Inside a robot's forearm drive, four thin lines pass through a reducer input that spins at up to 3,470 rpm. Design the still sleeve between them. It also closes the gear case, because a lip seal spins round it.

Distances run forward from the front face of the elbow's bulkhead, on the drive's axis:
- bulkhead: 28 bore, 10 thick, behind the datum;
- gear screw heads on a 32.4 circle, spinning, as near as 3;
- spinning bore, 26, from 6 to 55;
- lip seal for a 24 shaft, from 55 to 59;
- beyond the seal, the drive's slowly turning output, with a bore of 38 or more.

The lines form a bundle 16 across that twists by 180° either way. The sleeve is put in from the front and never comes out. Grease outside. 150 a year.

At 3,470 rpm the seal's lip runs round a 24 track at π x 0.024 x 58 = 4.4 m/s. Soft steel would wear a groove, so the sleeve is C45, turned from hollow bar, with the seal's end hardened and ground.

The 24 outside leaves 1 all round to the spinning bore. The 21 inside leaves a wall of 1.5 and room for the 16 bundle to twist loosely. Both ends of the bore are chamfered for the lines.

At the rear, a spigot for the 28 bore goes 8 deep into the bulkhead and is glued, which also seals it. A collar 32 across stops it at the face. The collar is only 2 thick, since the screw heads spin past 3 from that face.

The front end runs on to 64, 5 past the seal. The lip therefore sits on full ground diameter. It faces the grease, and so meets the sleeve's end head-on during assembly. The end's chamfer is too small to lead it on: 0.6 takes the end to 24 - 2 x 0.6 = 22.8, where a 24 seal wants 21.5 or less, and the wall of 1.5 has no room for that. The lip could fold back and leak. The seal is therefore slid on over a greased cap with a wall of 0.3, which covers the last 3 of the sleeve and tapers to 21 in front. The cap is then drawn out forward through the open drive.

The model, in FreeCAD:

```python
"""Cable guide of J4, the forearm's drive. It stands still in the reducer's fast input and keeps the cables off it; the seal runs on its hard, ground end.
The drive's axis is y, and forward is -y: the bulkhead's front face lies at y = -160."""

import math
import FreeCAD as App
import Part
from FreeCAD import Vector


def spigot(bore):
    """The diameter that slides into a bore; large bores are milled, and need more play."""
    return bore - (0.04 if bore <= 100 else 0.08)


def turned(profile):
    """A revolve of (diameter, station) about the y axis."""
    points = [Vector(0, y, d / 2) for d, y in profile]
    face = Part.Face(Part.makePolygon(points + points[:1]))
    return face.revolve(Vector(0, 0, 0), Vector(0, 1, 0), 360)


def chamfered(profile):
    """A lathe profile whose corners (diameter, station, chamfer) are broken."""
    out = []
    for before, p, after in zip(profile[-1:] + profile, profile, profile[1:] + profile[:1]):
        for q in (before, after) if len(p) == 3 else ():
            k = p[2] / math.hypot((q[0] - p[0]) / 2, q[1] - p[1])
            out.append((round(p[0] + k * (q[0] - p[0]), 3), round(p[1] + k * (q[1] - p[1]), 3)))
        out += [p] * (len(p) == 2)
    return out


J4_BORE = 26
J4_OUT = -223
J4_BULKHEAD = (-160, -150)
J4_SEAL = (J4_BORE - 2, 32, 4)
GUIDE_SEAT = J4_BORE + 2
CABLE_GUIDE = chamfered([
    (21, J4_BULKHEAD[1] - 2, 1),
    (spigot(GUIDE_SEAT), J4_BULKHEAD[1] - 2, 0.5),
    (spigot(GUIDE_SEAT), J4_BULKHEAD[0]),
    (GUIDE_SEAT + 4, J4_BULKHEAD[0]),
    (GUIDE_SEAT + 4, J4_BULKHEAD[0] - 2),
    (J4_SEAL[0], J4_BULKHEAD[0] - 2),
    (J4_SEAL[0], J4_OUT - 1, 0.6),
    (21, J4_OUT - 1, 0.5),
])

result = turned(CABLE_GUIDE)
Part.show(result)
```
